A drinks machine's touchscreen sits on a housing that also holds its computer and pump board. Datum: x = 0 middle, z = 0 underside, y = 0 the front; mm.

- Head below: M3 threads at (±112, 44) and (±112, 80), pegs 6 across at (±113, 62). Leads with plugs already on rise at (±94, 44), and the housing is set down after them. A ridge 2 high and 198 wide stands on the head from y = 7 to 10.
- Bezel, 240 x 143 x 4, upper corners cut by 15, leaning back 45 degrees; its face starts at y = 0, z = 1. M3 screws ±106 and ±59.5 from its middle. The screen reaches 16 behind the face. Ribs on the bezel's back reach 15 behind the face and ±99 from its middle; the lower one dips to z = -2.5.
- Rear limit: y = 111.
- Computer: 85 x 56, holes for M2.5 on 58 x 49, gives off 5 W. Its header lies along the lower edge, and the header's plug has a 2 mm rib that must point up.
- Pump board: 118 x 68, holes for 2.9 screws at x = ±54, y = -17 and 29 from its middle; its plugs are pushed on from the front.
- Stop switch: 19.9 round body, snaps into a 3 mm wall, within reach beside the screen.
- All plugs reachable with the bezel off. 50 a year.

With the bezel off, a hand reaches straight to the rear wall, so both boards go there side by side: 118 + 85 = 203 mm in the 234 between the side walls. The housing is a wedge under the 45 degree bezel, with 3 mm walls, printed in PETG on its rear wall so that the bosses stand upright.

The front of the floor is cut away, 200 wide and back to y = 62. The housing can then come down behind leads that already carry their plugs.

The computer stands on 5 mm bosses with M2.5 inserts, the pump board on 7 mm bosses with pilot holes for tapping screws. Three plain posts behind the board, between its sockets, take the push of the plugs. Solid corner blocks hold the bezel's inserts. Seven slots behind the computer and a row of 21 short ones near the top let its 5 W out. The stop's hole is in the right wall, with a 45 degree roof so that it prints without support.

The model, in FreeCAD:

```python
"""Screen pod. The wedge that carries the bezel, with the computer and the pump board on its rear wall: above every joint of the drink hoses, so that none drips on them, and open to the hand
when the bezel is off."""

import math
import FreeCAD as App
import Part
from FreeCAD import Vector

WIDTH = 240
HALF = WIDTH / 2
WALL = 3
INNER = HALF - WALL
PLAY = 0.3  # in the stop switch's hole, and between computer and fence
SPLIT = 111  # rear limit
POST = 10
POST_X = INNER - POST / 2
PEG_D, PEG_H = 6, 1.6  # conical pegs locate each section on the one below
POD_GAP_X, POD_GAP_Y = 100, 62  # the front of the pod's floor is open, so the pod is set down behind the leads
VENT_W, VENT_PITCH = 3, 8
CLEAR_D = 3.4
PILOT_D = 2.3
SCREW_TRAVEL, PEG_TRAVEL = 0.6, 0.4  # screws and pegs that span a whole print lie in slots, this much longer than wide
INSERT_D = 4
SMALL_INSERT_D = 3.5  # M2.5, for the computer
BEZEL_H, BEZEL_T, BEZEL_CORNER, BEZEL_LEAN, BEZEL_LIFT = 143, 4, 15, 45, 1
BEZEL_SCREW_X, BEZEL_SCREW_Y = 106, 59.5
PI_W, PI_H, PI_HOLES, PI_EDGE, PI_BOSS = 85, 56, (58, 49), 3.5, 5  # Raspberry Pi 4 outline and holes
PI_HEADER = (-10, 24.5)
PI_X, PI_Z = 55, 37  # on the pod's rear wall
PUMP_BOARD_X = -53
PUMP_BOARD_Z = 40
PUMP_BOARD_BOSS = 7
PUMP_BOARD_HOLES = [(s * 54, y) for s in (-1, 1) for y in (-17, 29)]
PUMP_BOARD_POSTS = [(-5, -17), (-36, -32), (32, -32)]  # behind the board, between its sockets
BOSS_D = 8
STOP_SWITCH_Y, STOP_SWITCH_Z = 62, 24  # in the pod's right wall, beside the screen
SWITCH_D = 19.9
X, Y, Z = Vector(1, 0, 0), Vector(0, 1, 0), Vector(0, 0, 1)


def facing_front(x, y, z):
    return App.Placement(Vector(x, y, z), App.Rotation(X, 90))


def corners(w, h, z=0):
    return [Vector(i * w / 2, j * h / 2, z) for i in (-1, 1) for j in (-1, 1)]


BEZEL_AT = App.Placement(Vector(0, 0, BEZEL_LIFT), App.Rotation(X, 90 - BEZEL_LEAN)) * App.Placement(Vector(0, BEZEL_H / 2, 0), App.Rotation())
PUMP_BOARD_AT = facing_front(PUMP_BOARD_X, SPLIT - WALL - PUMP_BOARD_BOSS, PUMP_BOARD_Z)
PI_AT = facing_front(PI_X, SPLIT - WALL - PI_BOSS, PI_Z) * App.Placement(Vector(), App.Rotation(Z, 180))
STOP_SWITCH_AT = App.Placement(Vector(HALF, STOP_SWITCH_Y, STOP_SWITCH_Z), App.Rotation(Vector(1, 0, 1), 180))
POD_FIX = [Vector(s * POST_X, y, 0) for s in (-1, 1) for y in (44, 80)]
BEZEL_FIX = [BEZEL_AT.multVec(p) for p in corners(2 * BEZEL_SCREW_X, 2 * BEZEL_SCREW_Y, -BEZEL_T)]
PI_EARS = [Vector(PI_EDGE + (PI_HOLES[0] - PI_W) / 2, 0, 0) + p for p in corners(*PI_HOLES)]
PI_FIX = [PI_AT.multVec(p) for p in PI_EARS]
PUMP_BOARD_FIX = [PUMP_BOARD_AT.multVec(Vector(x, y, 0)) for x, y in PUMP_BOARD_HOLES]
POD_PEGS = [Vector(s * (POST_X + 1), 62, 0) for s in (-1, 1)]


def block(x0, x1, y0, y1, z0, z1):
    return Part.makeBox(x1 - x0, y1 - y0, z1 - z0, Vector(x0, y0, z0))


def cylinders(points, d, depth, direction):
    return [Part.makeCylinder(d / 2, depth, p, direction) for p in points]


def slot(travel, d, depth):
    """An upright slot along x, centred on the origin."""
    a, r = travel / 2, d / 2
    outline = Part.Wire([
        Part.Arc(Vector(a, -r, 0), Vector(a + r, 0, 0), Vector(a, r, 0)).toShape(),
        Part.LineSegment(Vector(a, r, 0), Vector(-a, r, 0)).toShape(),
        Part.Arc(Vector(-a, r, 0), Vector(-a - r, 0, 0), Vector(-a, -r, 0)).toShape(),
        Part.LineSegment(Vector(-a, -r, 0), Vector(a, -r, 0)).toShape(),
    ])
    return Part.Face(outline).extrude(Vector(0, 0, depth))


def screw_slots(places, thickness):
    """Each points to the middle of the pattern, so two prints that have shrunk unequally still go together."""
    middle = sum(places, Vector()) * (1 / len(places))
    cuts = []
    for place in places:
        way = middle - place
        turn = App.Rotation(Z, math.degrees(math.atan2(way.y, way.x)))
        cuts.append(slot(SCREW_TRAVEL, CLEAR_D, thickness).transformed(App.Placement(place, turn).toMatrix()))
    return cuts


def teardrop(d, height):
    """A circle with a 45 degree roof toward +y, cut off at that height: it prints on its side without support."""
    r = d / 2
    s = r / math.sqrt(2)
    flat = r * math.sqrt(2) - height
    arc = Part.Arc(Vector(s, s, 0), Vector(0, -r, 0), Vector(-s, s, 0)).toShape()
    roof = Part.makePolygon([Vector(-s, s, 0), Vector(-flat, height, 0), Vector(flat, height, 0), Vector(s, s, 0)])
    return Part.Face(Part.Wire([arc] + roof.Edges))


def peg_holes(places):
    """Slots along x with 45 degree walls."""
    a, r, depth = PEG_TRAVEL / 2, (PEG_D + 0.4) / 2, PEG_H + 0.2
    top = r - depth
    half = Part.Face(Part.makePolygon([Vector(a, 0, 0), Vector(a, -r, 0), Vector(a, -top, depth), Vector(a, 0, depth), Vector(a, 0, 0)]))
    end = half.revolve(Vector(a, 0, 0), Z, 180)
    section = Part.Face(Part.makePolygon([Vector(-a, -r, 0), Vector(-a, r, 0), Vector(-a, top, depth), Vector(-a, -top, depth), Vector(-a, -r, 0)]))
    middle = section.extrude(Vector(PEG_TRAVEL, 0, 0))
    hole = middle.fuse([end, end.rotated(Vector(), Z, 180)]).removeSplitter()
    return [hole.translated(p) for p in places]


def switch_hole(place, d):
    """A hole in a wall, with its roof toward the place's +y."""
    hole = teardrop(d + PLAY, (d + PLAY) / 2 + 0.8).extrude(Vector(0, 0, -WALL))
    return hole.transformed(place.toMatrix())


def vents(x, z, length, count):
    """A row of upright slots through the rear wall."""
    upright = App.Placement(Vector(), App.Rotation(Z, 90))
    row = []
    for i in range(count):
        place = facing_front(x + (i - (count - 1) / 2) * VENT_PITCH, SPLIT, z) * upright
        row.append(slot(length - VENT_W, VENT_W, WALL).transformed(place.toMatrix()))
    return row


def bezel_outline(inset, drop, z):
    half, top, corner = HALF - inset, BEZEL_H / 2 - inset, BEZEL_CORNER - inset * (1 - math.tan(math.radians(22.5)))
    right = [(half, -BEZEL_H / 2 - drop), (half, top - corner), (half - corner, top)]
    points = [Vector(x, y, z) for x, y in right + [(-x, y) for x, y in reversed(right)]]
    return Part.Face(Part.makePolygon(points + points[:1]))


room = bezel_outline(WALL, POST, 0).extrude(Vector(0, 0, -WIDTH))
# corner blocks for the bezel's inserts
block_x, block_y = HALF - BEZEL_SCREW_X + 6, BEZEL_H / 2 - BEZEL_SCREW_Y + 6
room = room.cut([Part.makeBox(2 * block_x, 2 * block_y, WIDTH, p - Vector(block_x, block_y, WIDTH)) for p in corners(WIDTH, BEZEL_H)])
room = room.transformed(BEZEL_AT.toMatrix())
room = room.common(block(-HALF, HALF, 0, SPLIT - WALL, WALL, BEZEL_H))

pod = bezel_outline(0, POST, -BEZEL_T).extrude(Vector(0, 0, -WIDTH)).transformed(BEZEL_AT.toMatrix())
pod = pod.common(block(-HALF, HALF, 6, SPLIT, 0, BEZEL_H))
pod = pod.cut(room)
pod = pod.cut(block(-POD_GAP_X, POD_GAP_X, 0, POD_GAP_Y, 0, WALL))

# vents, bosses and the stop switch's hole
bosses = cylinders(PI_FIX, 7, PI_BOSS, Y)
bosses += cylinders(PUMP_BOARD_FIX, BOSS_D, PUMP_BOARD_BOSS, Y)
bosses += cylinders([PUMP_BOARD_AT.multVec(Vector(x, y, 0)) for x, y in PUMP_BOARD_POSTS], 4, PUMP_BOARD_BOSS, Y)
# a fence beside the computer's header meets the plug's rib if that is turned the wrong way
fence = block(PI_X - PI_HEADER[0] - 10, PI_X - PI_HEADER[0] + 10, SPLIT - 22, SPLIT - WALL, WALL, PI_Z - PI_H / 2 - PLAY)
pod = pod.fuse(bosses + [fence]).removeSplitter()

holes = vents(PI_X - PI_HEADER[0], PI_Z, 36, 7)
holes += vents(0, 81, 12, 21)
holes += cylinders(PI_FIX, SMALL_INSERT_D, PI_BOSS + 0.5, Y)
holes += cylinders(PUMP_BOARD_FIX, PILOT_D, PUMP_BOARD_BOSS + 1.8, Y)
holes.append(switch_hole(STOP_SWITCH_AT, SWITCH_D))
holes += cylinders(BEZEL_FIX, INSERT_D, 5, BEZEL_AT.Rotation.multVec(Vector(0, 0, -1)))
holes += screw_slots(POD_FIX, WALL)
holes += peg_holes(POD_PEGS)
pod = pod.cut(holes).removeSplitter()

result = pod
Part.show(result)
```
